The lower grip of locking pliers, which a hand squeezes to drive a toggle. Sizes in mm from D, the rivet to the moving jaw; x to the tail, y up.

- At D: the jaw's heel, 6.7 thick. It swings through the space below and just behind D.
- At (51.5, 17.6): the toggle link with its side rings, 6.4 thick together. Opened, the link's rounded chin, radius 2 and 4 thick, must land on this part with its centre at (44.8, 4.2).
- At (89.5, 16.5): a release lever, 6.4 wide, with a stop plate. The plate stands on a surface 7.3 below that rivet. When down, the lever's lower edges must rest on this part at (147, 11.4). The lever's tail ends at x = 168 and a finger must get under it.
- The first two rivets are 5.85 in the shank and 4.9 in the tail; the third is 3.1 and 2.4. Each has a shoulder that must stop against the far wall.
- Loads: 5 kN between the first two rivets; 270 N from the hand at x = 130.
- Damp toolboxes. 50,000 a year.

Everything that mounts here is under 7 mm thick and needs a wall on both sides and, the jaw's heel apart, a floor beneath, which is a channel. I press it from 2 mm 16MnCr5, 11 mm wide outside and 7 mm inside, with a round back for the palm. Case-hardening protects the holes: half of 5 kN on a 2 × 4.9 mm bearing is about 255 MPa. Chrome resists damp.

The sides rise into ears round the two loaded rivets and taper toward the tail. The floor's line is set by the chin, the lever and the stop plate that land on it. At the front it is cut away to 20 mm behind D so that the jaw's heel can swing through.

Holes are 6 mm in one wall and 5 mm in the other (3.2 and 2.5 mm for the lever), so each rivet's shoulder stops on the far wall and setting it cannot pinch the joint. The handle ends at 147 mm, leaving the lever's tail free.

CAD program (CadQuery, mm):

```python
"""Moving handle, drawn about D, the rivet to the moving jaw."""

import math

import cadquery as cq

# Rivet centres, measured from the pin that the moving jaw turns on; HEEL is D
HEEL = cq.Vector(1, -44.5)
KNEE = cq.Vector(52.5, -26.9)  # the toggle link's rivet
LEVER_AT = cq.Vector(90.5, -28)
HANDLE_W, SHEET, HANDLE_DEPTH = 11, 2, 24
HANDLE_IN = HANDLE_W - 2 * SHEET
HEEL_ROOM = [(-9, HANDLE_IN / 2, 0), (8, HANDLE_IN / 2, 0), (20, 1.8, 1.7)]  # half of the floor's notch for the jaw's swing
HANDLE_SPINE = [(-11, -8.3, 0), (73.5, 12, 205), (127, 14.5, 305), (151, 12.5, 0)]
HANDLE_SIDE = [(-6.6, -6.6, 6.5), (30, -7, 0), (147, 0, 0), (147, 12.8, 4), (114, 23, 120), (63.7, 18.5, 9),
               (48.2, 31.5, 8.2), (41.6, 14.8, 6), (14, 7.2, 80), (-6.6, 6, 6.2)]
RIVET_HOLE = 6
RIVET_TAIL = 5
LEVER_HOLE = 3.2
LEVER_TAIL = 2.5
HANDLE_HOLES = [(cq.Vector(), RIVET_HOLE, RIVET_TAIL), (KNEE - HEEL, RIVET_HOLE, RIVET_TAIL), (LEVER_AT - HEEL, LEVER_HOLE, LEVER_TAIL)]


def bend(before, corner, after):
    """Start, middle and end of the arc that rounds a corner, or just the point of a sharp one."""
    at, radius = cq.Vector(*corner[:2]), corner[2]
    if radius == 0:
        return [at]
    back = (cq.Vector(*before[:2]) - at).normalized()
    ahead = (cq.Vector(*after[:2]) - at).normalized()
    inward = (back + ahead).normalized()
    half = back.getAngle(ahead) / 2
    setback = radius / math.tan(half)
    return [at + back * setback, at + inward * (radius / math.sin(half) - radius), at + ahead * setback]


def trace(path, bends):
    """Carry the path on through the bends."""
    for points in bends:
        path = path.lineTo(points[0].x, points[0].y)
        if len(points) == 3:
            path = path.threePointArc(points[1], points[2])
    return path


def outline(plane, corners):
    bends = [bend(*c) for c in zip(corners[-1:] + corners[:-1], corners, corners[1:] + corners[:1])]
    start = bends[-1][-1]
    return trace(cq.Workplane(plane).moveTo(start.x, start.y), bends).close()


def trough(spine, width, depth):
    """A round-backed body along the spine, whose flat sides reach depth up from it."""
    bends = [bend(*c) for c in zip(spine, spine[1:], spine[2:])]
    path = trace(cq.Workplane("XY").moveTo(*spine[0][:2]), bends).lineTo(*spine[-1][:2]).wire().val()
    start, ahead = cq.Vector(*spine[0][:2]), cq.Vector(*spine[1][:2])
    return (
        cq.Workplane(cq.Plane(origin=start, xDir=(0, 0, -1), normal=ahead - start))
        .moveTo(-width / 2, depth)
        .lineTo(-width / 2, 0)
        .threePointArc((0, -width / 2), (width / 2, 0))
        .lineTo(width / 2, depth)
        .close()
        .sweep(path, transition="transformed")
    )


def channel(spine, side, width, sheet, depth):
    """Sheet folded round the spine and trimmed to its side outline."""
    return (
        trough(spine, width, depth)
        .cut(trough(spine, width - 2 * sheet, depth * 1.1))
        .intersect(outline("XY", side).extrude(width, both=True))
    )


handle = channel(HANDLE_SPINE, HANDLE_SIDE, HANDLE_W, SHEET, HANDLE_DEPTH)
heel_room = HEEL_ROOM + [(x, -z, r) for x, z, r in HEEL_ROOM[::-1]]
handle = handle.cut(outline("XZ", heel_room).extrude(HANDLE_W, both=True))
for at, near, far in HANDLE_HOLES:
    handle = handle.cut(cq.Workplane("XY", origin=at).circle(near / 2).extrude(HANDLE_W))
    handle = handle.cut(cq.Workplane("XY", origin=at).circle(far / 2).extrude(-HANDLE_W))

result = handle
```
